- Closes the back of a square shower head and joins it to its swivel stem. Datum: the head's back face; depths run forwards.
- Shell: female thread M46 × 0.75 from the back face, with a stop shoulder 6 mm deep, 44 to 46 mm in diameter.
- A rubber nozzle mat lies ahead. Its rim, with a crest 42.2 to 43.4 mm in diameter, must be pressed at the shoulder's depth. Rubber studs within 15 mm of the axis rest at 5 mm deep, and water must spread between them.
- Stem: M12 × 1, ending 5 mm deep. Its 14.8 mm collar stops 2 mm behind the back face, and an O-ring of 1.5 mm cord sits next to it on a 10.6 mm neck.
- The fixed neck, 27 mm across, ends 7 mm behind the back face; the head tilts 20° about a point 15.5 mm behind.
- Water at 5 to 70 °C, about 0.4 bar. The back is visible.
- 20,000 a year.

I turn this from CW617N brass bar and plate it. The disc is 46 mm across and 6 mm thick, threaded over its whole edge, so it runs down onto the shell's shoulder. The metal stop, not the fitter's arm, then decides how far the rubber rim is squeezed.

The front has a dish 41 mm across and 1 mm deep. It spreads the water to the jets and takes the studs, and leaves a flat land outside it for the rim.

Behind, an 18 mm boss stands out 2 mm to meet the stem's collar. A 13 mm counterbore, 2.2 mm deep, leaves 1.2 mm round the stem's neck, which squeezes the 1.5 mm O-ring by 20%. At full tilt the boss still clears the end of the neck by over 1 mm.

Two 3 mm holes, 34 mm apart, take a pin spanner. They are 2.5 mm deep and leave 2.5 mm of brass under the dish, so they can't leak.

CAD program (CadQuery, mm):

```python
"""Back cover."""

import cadquery as cq

EDGE_R = 0.5
COVER_D = 46  # round seam in the back of the head
COVER_T = 6
BREAK = 0.3
LEAD = 0.5
BOSS_D, BOSS_H, PORT_D = 18, 2, 13  # port for the stem and its O-ring
DISH_D, DISH_H = 41, 1  # water chamber inside the land that presses the mat's rim
PIN_D, PIN_DEPTH, PIN_SPAN = 3, 2.5, 34  # holes for a pin spanner, left and right of the neck
STEM_THREAD = 12
GLAND_W = 2.2

boss = cq.Workplane("XY").circle(BOSS_D / 2).extrude(-BOSS_H).faces("<Z").edges().chamfer(LEAD)
boss_root = cq.selectors.BoxSelector(
    (-BOSS_D / 2 - 1, -BOSS_D / 2 - 1, -0.1), (BOSS_D / 2 + 1, BOSS_D / 2 + 1, 0.1), boundingbox=True
)

cover = (
    cq.Workplane("XY")
    .circle(COVER_D / 2)
    .extrude(COVER_T)
    .edges("%CIRCLE")
    .chamfer(LEAD)
    .union(boss)
    .edges(boss_root)
    .fillet(EDGE_R)
)
cover = cover.faces("<Z").workplane().cboreHole(STEM_THREAD, PORT_D, GLAND_W)
cover = cover.faces("<Z").edges(cq.selectors.RadiusNthSelector(0)).chamfer(BREAK)
cover = cover.faces(">Z").workplane().circle(DISH_D / 2).cutBlind(-DISH_H)

pins = cq.Workplane("XY").rarray(PIN_SPAN, 1, 2, 1).circle(PIN_D / 2).extrude(PIN_DEPTH)

result = cover.cut(pins)
```
